Within a water-cooled induction coil, current of 1.5 kA at 40 to 70 kHz and the cooling water have to pass from a straight lead to an arch that stands beside it, and this piece links the two. Both neighbours are 4 mm square copper tubes with a 2.8 mm bore; taking the centre of the lead's end as datum, the arch's lower end is centred 4.5 mm outward, 2.5 mm forward and 3.5 mm up, facing down. The other pole begins beyond a middle plane 10 mm inward, with at least 1.5 mm to be kept between poles, a 19 mm pipe has its axis 17 mm forward and 10.5 mm up, the water is tested at 6 bar and carries grains of up to 2 mm, and 150 pieces are used each year.

Two tubes that meet at right angles and out of line would need a tight double bend. A short piece of larger rectangular copper tube does it with two drilled holes.

It is 5 x 8 mm outside and 14.5 mm long. The top is 1 mm wider than the arch, which leaves a ledge for the silver braze. The wall is 0.6 mm; at 40 kHz current flows in about the outer 0.33 mm, so more copper would carry little.

Each 2.6 mm hole goes through one wall only: one in the top under the arch, one in the rear face at the lead, 4.5 mm apart along the tube. Grains of 2 mm pass both. The ends are sawn square and left open for brazed caps. The inner end stops 2 mm short of the middle plane, which leaves room for a cap and the gap between poles.

The model, in OpenSCAD:

```openscad
/*
Left cross tube.

The origin is the tube's middle; x runs back toward the lead, y inward, z up.
The centre of the lead's end lies at (2.5, -0.75, 0.5).
*/

$fn = 96;

PORT_Y = 10;
TUBE = 4;
TUBE_WALL = 0.6;
WATER_HOLE = 2.6;
ARCH_Y = 14.5;
ARCH_Z = 10.5;
REAR_LEG = 7;
CROSS_W = 5;
CROSS_H = 8;
CROSS_Y = 2;
COIL_Y = ARCH_Y + TUBE / 2;
CROSS_Z = ARCH_Z - REAR_LEG - CROSS_H / 2;
CROSS_L = COIL_Y - CROSS_Y;
CROSS_MID = (COIL_Y + CROSS_Y) / 2;
eps = 0.01;

module water_hole() {
    translate([0, 0, -2 * TUBE_WALL])
        cylinder(h = 2 * TUBE_WALL + eps, d = WATER_HOLE);
}

module cross_holes(side) {
    translate([0, side * (ARCH_Y - CROSS_MID), CROSS_H / 2])
        water_hole();
    translate([CROSS_W / 2, side * (PORT_Y - CROSS_MID), -CROSS_Z])
        rotate([0, 90, 0])
            water_hole();
}

side = -1;
width = CROSS_W;
height = CROSS_H;
length = CROSS_L;
wall = TUBE_WALL;

module tube() {
    difference() {
        cube([width, length, height], center = true);
        cube([width - 2 * wall, length + 2 * eps, height - 2 * wall], center = true);
        cross_holes(side);
    }
}

tube();
```
